At each end of a spinning jet bar, a block takes water from the arm and turns it down into two nozzles. It works at 2,800 bar.

Datum: the spin axis and the arm's axis.

- Arm: 3/8 inch coned tube with an M20 x 1.5 gland. The port's mouth is 120.3 mm out.
- Nozzles: coned holders, M8 x 1, at 165 and 148 mm out. They push back with 150 and 110 N. That push must also turn the bar, with 2 N m from each block.
- Tie bar: lies 18 mm below the arm's axis and holds the block square by two M5 screws, 130 mm out and 11 mm to each side.
- Room: the bar spins inside a drum of 352 mm bore.

A leaking seal must show itself before pressure builds up behind a thread. Fresh water inside, rust grit outside. 120 a year, and none may burst.

Pressure decides everything here: 2,800 bar is 280 MPa. I mill the block from 17-4PH stainless steel, aged to a yield of about 860 MPa, and keep the waterway small, at 4 mm. With 15 mm of metal from its axis to the nearest face, the bore's wall sees about √3 × 280 = 485 MPa. Where bores cross it is more: the edge sees roughly four times the pressure, 4 × 280 = 1,120 MPa if it stayed elastic, so it yields locally. Every block is therefore proved at 4,200 bar before use. That finds a weak block, but not how many starts a sound one outlasts, and each start loads these edges afresh. Before any block goes into service, samples must be cycled between 0 and 2,800 bar until they crack, and blocks in use changed well short of that count.

The block is 51.7 mm long, 32 wide and 33 high. Its outer corners pass the drum with 3 mm to spare. The waterway stops 5 mm short of the end, so there is no plug to leak.

To turn the bar, both nozzle seats lean by 3 degrees: (150 × 0.165 + 110 × 0.148) × sin 3° = 2.1 N m. They are cut on an angle plate.

All three joints seal metal to metal on 60 degree cones. A 2 mm weep hole between each cone and its thread lets a leak out at the side, where it can be seen.

The model, in CadQuery:

```python
"""Nozzle block."""

from math import radians, tan
import cadquery as cq

SIDES = (-1, 1)                                    # left, right
PITCH = {3: 0.5, 4: 0.7, 5: 0.8, 6: 1, 8: 1.25, 10: 1.5}    # ISO metric coarse
SWATH = 330
NOZZLE_STEP = 17
NOZZLE_TILT = 3
NOZZLE_THREAD = 8
ARM_BELOW = 18
WATERWAY = 4
FINE = 1.5
WEEP_D = 2
WEEP_AT = 1.2
ROTOR_HUB = (72, 32)
CONE = 60
ARM_SEAT = 6.6
NOZZLE_SEAT = 5
CONE_RUN = 1 / tan(radians(CONE / 2))
NOZZLE_IN = NOZZLE_THREAD + 3.5
NOZZLES_R = (SWATH / 2, SWATH / 2 - NOZZLE_STEP)
ARM_L = 120
ARM_TIP = 5.6
PORT_D = 20
PORT_DEEP = 17
PORT_TO_PORT = ARM_L - 2 * PORT_DEEP - (ARM_SEAT - ARM_TIP) * CONE_RUN
ARM_MIDDLE = (ROTOR_HUB[0] + PORT_TO_PORT) / 2
NOZZLE_BLOCK = (ARM_MIDDLE + PORT_TO_PORT / 2, 172, ROTOR_HUB[1], 15, ARM_BELOW)   # from, to, wide, above and below the arm
TIE_THREAD = 7.5
NOZZLE_BLOCK_SCREWS = [(130, b * 11) for b in SIDES]


def pressure_port(size, pitch, depth, seat, bore, bore_depth):
    """Thread, core hole, cone seat and bore, going up from the origin."""
    core = size - pitch
    thread_depth = depth - 1.5 * pitch
    return (
        cq.Workplane("XZ")
        .polyline([
            (0, 0),
            (size / 2, 0),
            (size / 2, thread_depth),
            (core / 2, thread_depth),
            (core / 2, depth),
            (seat / 2, depth),
            (bore / 2, depth + (seat - bore) / 2 * CONE_RUN),
            (bore / 2, bore_depth),
            (0, bore_depth),
        ])
        .close()
        .revolve(360, (0, 0), (0, 1))
    )


start, end, wide, above, below = NOZZLE_BLOCK
part = cq.Workplane("XY", origin=(start, 0, -below)).box(
    end - start, wide, above + below, centered=(False, True, False)
)

port = pressure_port(PORT_D, FINE, PORT_DEEP, ARM_SEAT, WATERWAY, NOZZLES_R[0] + 2 - start)
part = part.cut(port.rotate((0, 0, 0), (0, 1, 0), 90).translate((start, 0, 0)))

nozzle = pressure_port(NOZZLE_THREAD, 1, NOZZLE_IN + 1, NOZZLE_SEAT, 3, below + 1)
for r in NOZZLES_R:
    part = part.cut(
        nozzle.translate((r, 0, -below - 1)).rotate((0, 0, 0), (1, 0, 0), -NOZZLE_TILT)
    )

# Weep holes from the side at -y, between a cone and its thread.
weeps = [(start + PORT_DEEP - WEEP_AT, 0)] + [(r, NOZZLE_IN - ARM_BELOW - WEEP_AT) for r in NOZZLES_R]
part = (
    part.copyWorkplane(cq.Workplane("XZ", origin=(0, -wide / 2, 0)))
    .pushPoints(weeps)
    .hole(WEEP_D, wide / 2 - 3)
)

# Blind threads, with their core holes two pitches deeper.
underside = cq.Workplane(cq.Plane((0, 0, -below), (1, 0, 0), (0, 0, -1)))
part = (
    part.copyWorkplane(underside)
    .pushPoints(NOZZLE_BLOCK_SCREWS)
    .hole(5 - PITCH[5], TIE_THREAD + 2 * PITCH[5])
    .copyWorkplane(underside)
    .pushPoints(NOZZLE_BLOCK_SCREWS)
    .hole(5, TIE_THREAD)
)

result = part
```
